We need a connection between the pump's aluminium base and a KF25 backing line, 1,000 a year.

All depths are from the flat seat in the base's side port. Outward of it is a 28 mm bore, which begins to flare after 7 mm and meets the base's outer wall at 9 mm. Inward is an M24 x 1.5 thread, 31 mm deep. A 25 x 2 mm O-ring seals in the 28 mm bore.

The outer end is a standard KF25 flange: 40 mm outside, 3 mm rim, back at 15°, recess 26.2 mm across and 2.5 mm deep. Leave at least 10 mm between the wall and the flange's back for the clamp, with nothing in its way. The gas passage must be at least 18 mm wide.

The inside sees about 1 mbar, with solvent traces, and 80 °C in bakeout. With the port blanked, outside air presses it inward with 616 mm² × 0.1 MPa = 62 N.

A flange, a seal and a thread on one axis make this a turned part. I use stainless 304, because users clamp and unclamp the flange, and its sealing face should resist scratches better than aluminium.

The flange's face stands 25 mm from the seat, which leaves 11 mm behind the flange for the clamp. Wrench flats would sit in that space, so the stub is tightened from inside, with a 19 mm hexagon broached into the bore. The hexagon stops 10 mm from the seat. Carried on past the O-ring groove, its corners would leave only 1.5 mm of wall there.

The groove's floor is 25 mm across, so the 2 mm cord is squeezed to 1.5 mm, or 25%. The seal lies outside the thread, which therefore needn't be tight. The barrel is 27.75 mm in the 28 mm bore, so that only the thread centres it.

The bore is 18 mm, and the wall is thinnest at the thread relief, with 2 mm.

CAD program (CadQuery, mm):

```python
"""Outlet stub. Tightened against its shoulder with a hexagon key in the bore."""

from math import radians, tan
import cadquery as cq

GROOVE = {1.5: (1.15, 2), 2: (1.5, 2.7), 3: (2.3, 4)}  # O-ring cord: groove depth and width
STUB_SEAL_Z = 3.5
KF_D, KF_RIM, KF_TAPER, KF_RECESS, KF_DEEP, KF_TUBE = 40, 3, 15, 26.2, 2.5, 28  # KF25
STUB_L = 25
STUB_M = 24
STUB_THREAD = 28
STUB_BORE = 18
STUB_KEY = 19
STUB_KEY_Z = 10
STUB_PLAY = 0.25  # only the thread centres the stub


def groove(d, root, z, width):
    return [(d, z), (root, z), (root, z + width), (d, z + width)]


def seal_groove(bore, z, cord, play):
    deep, wide = GROOVE[cord]
    return groove(bore - play, bore - 2 * deep, z - wide / 2, wide)


STUB_D = KF_TUBE - STUB_PLAY
KF_BACK = STUB_L - KF_RIM - (KF_D - STUB_D) / 2 * tan(radians(KF_TAPER))
STUB = [
    # outside, upwards
    (STUB_M - 2 * 1, -STUB_THREAD), (STUB_M, -STUB_THREAD + 1),
    *groove(STUB_M, STUB_M - 2, -3, 3),
    (STUB_D - 2 * 0.3, 0), (STUB_D, 0.3),
    *seal_groove(KF_TUBE, STUB_SEAL_Z, 2, STUB_PLAY),
    (STUB_D, KF_BACK), (KF_D, STUB_L - KF_RIM), (KF_D, STUB_L),
    # bore, downwards
    (KF_RECESS, STUB_L), (KF_RECESS, STUB_L - KF_DEEP),
    (STUB_BORE + 2 * 3, STUB_L - KF_DEEP), (STUB_BORE, STUB_L - KF_DEEP - 3),
    (STUB_BORE, -STUB_THREAD),
]


def turned(section):
    """A section revolved about Z."""
    return (
        cq.Workplane("XZ")
        .polyline([(d / 2, z) for d, z in section])
        .close()
        .revolve(360, (0, 0, 0), (0, 1, 0))
    )


key = (
    cq.Workplane("XY", origin=(0, 0, STUB_KEY_Z))
    .polygon(6, STUB_KEY, circumscribed=True)
    .extrude(STUB_L)
    .rotate((0, 0, 0), (0, 0, 1), 30)
)
stub = turned(STUB).cut(key)

result = stub
```
